On the fixed motor barrel of a drive wheel, 119.98 mm in diameter, something must hold the wheel bearing's inner ring 25 mm from the lip of the motor's end shield. Taking that lip as zero, its flat runs from 121 to 127 mm diameter; the ring, 120 mm bore and about 130 mm outside, occupies 25 to 41, and a collar at 41.2 leaves it 0.2 mm of play. The wheel's side push arrives here as 2,940 N of thrust, and a circlip turning with the hub reaches in to 131 mm diameter. The space is dry and indoors, and 1,000 are needed a year.

Only thrust passes through this piece, and its length sets the bearing's play. A plain ring turned from S235 tube and parted off does the job.

- Length is 25 mm, with the end faces held closely because any error goes straight into the 0.2 mm play.
- The 120.2 mm bore slides over the barrel without locating on it.
- The outside is 126 mm. That stays on the lip's flat and inside the bearing ring's face, and leaves 2.5 mm to the turning circlip.
- The smallest contact, at the end with the 0.8 mm bore chamfer, is π/4 × (125.4² - 121.8²) = 699 mm². The thrust makes 4.2 MPa there, so plain mild steel is ample.

CAD program (OpenSCAD, mm):

```openscad
// Bearing spacer.

$fn = 360;

WHEEL_BEARING_Z = 22;
BARREL_Z = [-7, 124];
SHIELD_LIP_Z = BARREL_Z[0] + 4;
SPACER_D = 126;
SPACER_BORE = 120.2;
SPACER_L = WHEEL_BEARING_Z - SHIELD_LIP_Z;
OUTSIDE_CHAMFER = 0.3;
INSIDE_CHAMFER = 0.8;

// The section to revolve about z.
module half_section() {
    outside = SPACER_D / 2;
    inside = SPACER_BORE / 2;
    polygon([
        [outside - OUTSIDE_CHAMFER, 0],
        [outside, OUTSIDE_CHAMFER],
        [outside, SPACER_L - OUTSIDE_CHAMFER],
        [outside - OUTSIDE_CHAMFER, SPACER_L],
        [inside + INSIDE_CHAMFER, SPACER_L],
        [inside, SPACER_L - INSIDE_CHAMFER],
        [inside, 0]
    ]);
}

module spacer() {
    rotate_extrude() half_section();
}

spacer();
```
